A small indoor walking robot needs a deck that ties its controller, battery box and face to the body, 3,000 a year. From the centre, with x to the rear, it rests on four M3 posts on a 70 mm square. The controller's M3 posts stand on top at (23.7, 24.1), (−28.3, 19.1), (−28.3, −8.9) and (22.5, −24.1). A battery box of 109 g with its cells hangs below on M3 screws at (−19.4, 0) and (21.1, 0). The upright face plate, 2.45 to 2.95 mm thick, is centred on x = −45.3 mm, with two 7 mm wide tabs at y = ±16 mm and an M3 screw between them. After a forward fall the robot's weight, 3.4 N, can rest on the face 21 mm above the deck.

Everything here is a hole or slot in one flat plate, so it is laser cut from 2.7 mm acrylic. The main field is 82 × 80 mm, which leaves at least 3.4 mm outside the post holes. A 55 mm wide strip, 97 mm long, runs through it. Its front tongue reaches the face without lengthening the whole deck.

The face slots are 3.2 × 7.3 mm, so the thickest face plate still enters with 0.25 mm to spare. The weight on the face puts 3.4 × 21 = 71 N mm into the tongue. Less the slots and the screw hole, 37 mm of width remains, with a section modulus of 45 mm³, so the stress is under 2 MPa. The thinnest place is the 1.6 mm rim ahead of the slots, which a hard knock on the face could chip.

The part in build123d (millimetres):

```python
"""Upper deck."""

from build123d import *

T, T_SCATTER = 2.7, 0.25  # extruded sheet, ordered as 2.7 mm; each sheet is gauged and lies within the scatter either way
PLAY = 0.3  # along a slot
CLEAR = 0.25  # what the thickest sheet leaves across a slot
SLOT_W = T + T_SCATTER + CLEAR
M3_HOLE = 3.2
POST_PITCH = 70.0
UPPER_L, UPPER_W, UPPER_R = 82.0, 80.0, 6.0
TONGUES_L, TONGUE_W, TONGUE_R = 97.0, 55.0, (1.5, 4.0)  # the face stands on the front one
FACE_X = -45.3
FACE_TAB, FACE_TAB_AT = 7.0, 16.0
UNO_W = 53.34
UNO_HOLES = ((13.97, 2.54), (66.04, 7.62), (66.04, 35.56), (15.24, 50.8))  # the last has no room for a screw head
UNO_REAR_X = 37.7
BOX_X = 5.6
BOX_SCREWS = (-25.0, 15.5)


def on_deck(x, y):
    """A point of the controller, seen on the upper deck."""
    return UNO_REAR_X - x, UNO_W / 2 - y


with BuildPart() as deck:
    with BuildSketch() as plan:
        Rectangle(TONGUES_L, TONGUE_W)
        fillet(plan.vertices().group_by(Axis.X)[0], TONGUE_R[0])
        fillet(plan.vertices().group_by(Axis.X)[-1], TONGUE_R[1])
        RectangleRounded(UPPER_L, UPPER_W, UPPER_R)
        with Locations((FACE_X, -FACE_TAB_AT), (FACE_X, FACE_TAB_AT)):
            Rectangle(SLOT_W, FACE_TAB + PLAY, mode=Mode.SUBTRACT)
    extrude(amount=T)
    with GridLocations(POST_PITCH, POST_PITCH, 2, 2):
        Hole(M3_HOLE / 2)
    with Locations((FACE_X, 0), *[on_deck(*hole) for hole in UNO_HOLES], *[(BOX_X + x, 0) for x in BOX_SCREWS]):
        Hole(M3_HOLE / 2)

result = deck.part
```
